A robot's upper arm hinges in the fork of its lower arm, and this shaft is the hinge. It also carries the upper end of a spring balancer outside the fork. Along the hinge, from the fork's middle:

- the fork's cheeks lie from 167 to 234 mm on either side, each bored 95 mm
- two taper roller bearings, 80 bore, sit in the upper arm from 121 to 150 mm on either side
- a lip seal for a 95 mm shaft sits outside each bearing, from 150 to 160 mm; the plus one runs on this shaft, the other on the sleeve
- on the minus side, a sleeve fills the cheek's bore, takes an 80 mm shaft that ends at -200, and is drawn onto that end by an M16 screw; a shim, 0.8 to 1.2 mm thick, lies between the sleeve and its bearing
- the balancer's bearing, 50 bore and 28 wide, is centred at +352, and is held by a washer and an M12 screw

One hinge bearing may carry 60 kN, and the balancer pulls with 27 kN. The shaft must go in from the plus side, with the upper arm already in the fork. 200 a year.

Because the shaft enters from one side, every diameter that enters the fork must shrink toward its leading end. It starts at 80 mm, passes both bearings with a sliding fit, and ends in a 95 mm seat pressed into the plus cheek. The step at +150 meets the bearing there. The screw at the other end pulls the sleeve inward until it stops on the shaft's end. The shim between sleeve and bearing, chosen at assembly, sets the pair's preload, not the screw's torque.

A 124 mm collar stops on the cheek's outer face. From it the shaft tapers to 104 mm and carries the balancer on a 50 mm journal, with a 62 mm collar as the bearing's stop.

The balancer hangs 118 mm outside the cheek: 27,000 × 118 / 84,200 mm³ gives 38 MPa in the 95 mm seat. On the minus side, 60 kN acts 31 mm inside the cheek and gives about 38 MPa in the 80 mm part.

Quenched and tempered 42CrMo4 has a wide margin for this reversing load. The shaft is turned against the tailstock, and its seats are ground in one holding so that both bearings and the fork align.

CAD program (FreeCAD, mm):

```python
"""Elbow shaft."""

import math
import FreeCAD as App
import Part
from FreeCAD import Vector

BALANCER_Y = 352
PITCH = {3: 0.5, 4: 0.7, 5: 0.8, 6: 1, 8: 1.25, 10: 1.5, 12: 1.75, 16: 2, 20: 2.5, 24: 3}
TAP_DRILL = {3: 2.5, 4: 3.3, 5: 4.2, 6: 5, 8: 6.8, 10: 8.5, 12: 10.2, 16: 14, 20: 17.5, 24: 21}
SLIP, TIGHT, SNUG, LEAD = 0.06, 0.04, 0.014, 1  # play of spigots, interference of press fits and of bearing rings and keys, lead-in chamfer
FORK_OUT = 234
PIVOT_BEARING = ("22210", 50, 90, 28)  # the sealed type, which is 5 wider than the open one
PIN_COLLAR_D = 62
ELBOW_BEARING = ("32016", 80, 125, 29)
ELBOW_SEAT_D = 95
ELBOW_BEARING_Y = 150
UP = Vector(0, 0, 1)
DOWN = Vector(0, 0, -1)


def tapped(shape, face, way, m, depth):
    """Blind threads, drilled three pitches deeper."""
    thread = Part.makeCylinder(m / 2, depth, face, -way)
    drill = Part.makeCylinder(TAP_DRILL[m] / 2, depth + 3 * PITCH[m], face, -way)
    return shape.cut(thread).cut(drill)


def journal(bearing):
    """The diameter that a bearing's inner ring is pressed on (k5; m6 from 150 up)."""
    return bearing[1] + (SNUG if bearing[1] < 150 else TIGHT)


def corners(profile):
    """A profile's points, with a chamfer wherever a third number gives one."""
    points = []
    for k, (r, z, *size) in enumerate(profile):
        if not size:
            points.append(Vector(r, 0, z))
            continue
        for near in (profile[k - 1], profile[(k + 1) % len(profile)]):
            share = size[0] / math.hypot(near[0] - r, near[1] - z)
            points.append(Vector(r + (near[0] - r) * share, 0, z + (near[1] - z) * share))
    return points


def spun(profile):
    """Revolves a profile (r, z) about the Z axis."""
    points = corners(profile)
    face = Part.Face(Part.makePolygon(points + [points[0]]))
    return face.revolve(Vector(0, 0, 0), UP, 360)


JOURNAL_L = PIVOT_BEARING[3] - 0.5
ELBOW_END, ELBOW_COLLAR = -200, BALANCER_Y - PIVOT_BEARING[3] / 2
ELBOW_JOURNAL = ELBOW_BEARING[1] - SLIP / 2
ELBOW_SHAFT = [(0, ELBOW_END), (ELBOW_JOURNAL / 2, ELBOW_END, LEAD), (ELBOW_JOURNAL / 2, ELBOW_BEARING_Y), ((ELBOW_SEAT_D + TIGHT) / 2, ELBOW_BEARING_Y, LEAD), ((ELBOW_SEAT_D + TIGHT) / 2, FORK_OUT),
               (62, FORK_OUT), (62, FORK_OUT + 8), (52, FORK_OUT + 22), (52, 326, 2), (PIN_COLLAR_D / 2, 326), (PIN_COLLAR_D / 2, ELBOW_COLLAR), (journal(PIVOT_BEARING) / 2, ELBOW_COLLAR),
               (journal(PIVOT_BEARING) / 2, ELBOW_COLLAR + JOURNAL_L, LEAD), (0, ELBOW_COLLAR + JOURNAL_L)]

p = spun(ELBOW_SHAFT)
p = tapped(p, Vector(0, 0, ELBOW_COLLAR + JOURNAL_L), UP, 12, 24)
p = tapped(p, Vector(0, 0, ELBOW_END), DOWN, 16, 34)

result = p
Part.show(result)
```
